This arm joins a robot's drive wheel to a front caster and rocks on a pivot between them. There is one on each side: 100 a year.

Datum: x outward from the robot's middle, y rearward from the wheel's axle, heights from the ground. All neighbours meet its underside at 144.
- Wheel carrier: M6 at x = 263, y = ±24 and ±54; 5 mm dowels at y = ±39.
- Pivot hanger: M8 at x = 266 and 294, y = -151 and -129; dowels at x = 256 and 304, y = -140.
- Caster bolts, M8 from below: x = 220 and 300, y = -400 and -340.
- Spring seat, M6 from below: x = 280, y = -205.
- The tyre's inner face is at x = 271, its top at 156.
- Stops catch it from below at x = 250, y = -252 and x = 240, y = 102.
- A lift unit ends at x = 206. Above 180 the space is taken.
- Tyre load: 1.0 kN up and 0.6 kN along the ground, either way.

Every neighbour meets one plane, so a flat plate will do. I choose 20 mm 6061-T6, laser cut, with all holes made in one drill jig and the surface anodised.

The plate is 107 mm wide over the caster. Beside the tyre it narrows to 54 mm, from x = 215 to 269, which leaves 2 mm to the tyre. That step, at y = -112, is the weakest section. It sees 1.0 kN x 112 mm plus 0.6 kN x 154 mm = 204 Nm. On 54 x 20²/6 = 3,600 mm³ that is 57 MPa, a comfortable level for this alloy.

Caster and spring seat screw into threads in the plate; carrier and hanger screws pass through from above. The dowel holes are reamed to 4.98 mm, so the pins stay pressed in the arm. All holes go right through. The same piece, turned over, therefore serves the other side.

The model, in CadQuery:

```python
"""Yoke. The rocker's arm, in the left side's plan; turned over, it is the right one. z = 0 at its underside, 144 above the ground."""

import cadquery as cq

DOWEL_PRESS = 4.98
TRACK = 580
WHEEL_W = 38.1
WHEEL_X = TRACK / 2
WHEEL_GAP = 13.95
FLANGE_X = WHEEL_X - WHEEL_W / 2 - WHEEL_GAP
CARRIER_T = 12
CARRIER_SCREWS = (-54, -24, 24, 54)
CARRIER_DOWELS = (-39, 39)
PIVOT_X = 280
PIVOT_Y = -140
YOKE_T = 20
YOKE_X = (208, 215, 315)
YOKE_Y = (-412, -112, 116)
HANGER_SCREWS = (14, 11)
HANGER_DOWELS = (-24, 24)
SPRING_Y = -205
CASTER_X = 260
CASTER_Y = 370
CASTER_PLATE = (100, 80)
CASTER_BOLTS = (40, 30)


def four(x, y):
    return [(x, y), (-x, y), (-x, -y), (x, -y)]


def around(centres, x, y):
    return [(a + u, b + v) for a, b in centres for u, v in four(x, y)]


PIVOT = [(PIVOT_X, PIVOT_Y)]
CARRIER_X = FLANGE_X + CARRIER_T / 2
YOKE_SCREWS, YOKE_DOWELS = ([(CARRIER_X, y) for y in ys] for ys in (CARRIER_SCREWS, CARRIER_DOWELS))
HANGER_PINS = [(PIVOT_X + x, PIVOT_Y) for x in HANGER_DOWELS]

(head, inner, outer), (front, notch, tail), beside_tyre = YOKE_X, YOKE_Y, FLANGE_X + CARRIER_T
flare = CASTER_PLATE[1] / 2 - CASTER_Y

result = (
    cq.Workplane("XY")
    .polyline([(head, front), (outer, front), (outer, notch), (beside_tyre, notch), (beside_tyre, tail), (inner, tail), (inner, flare + 30), (head, flare)])
    .close()
    .extrude(YOKE_T)
    .edges("|Z")
    .fillet(8)
    .faces(">Z")
    .workplane(origin=(0, 0, 0))
    .pushPoints(YOKE_SCREWS)
    .hole(6.6)
    .pushPoints(around(PIVOT, *HANGER_SCREWS))
    .hole(9)
    .pushPoints(YOKE_DOWELS + HANGER_PINS)
    .hole(DOWEL_PRESS)
    .pushPoints(around([(CASTER_X, -CASTER_Y)], *CASTER_BOLTS))
    .hole(8)
    .pushPoints([(PIVOT_X, SPRING_Y)])
    .hole(6)
)
```
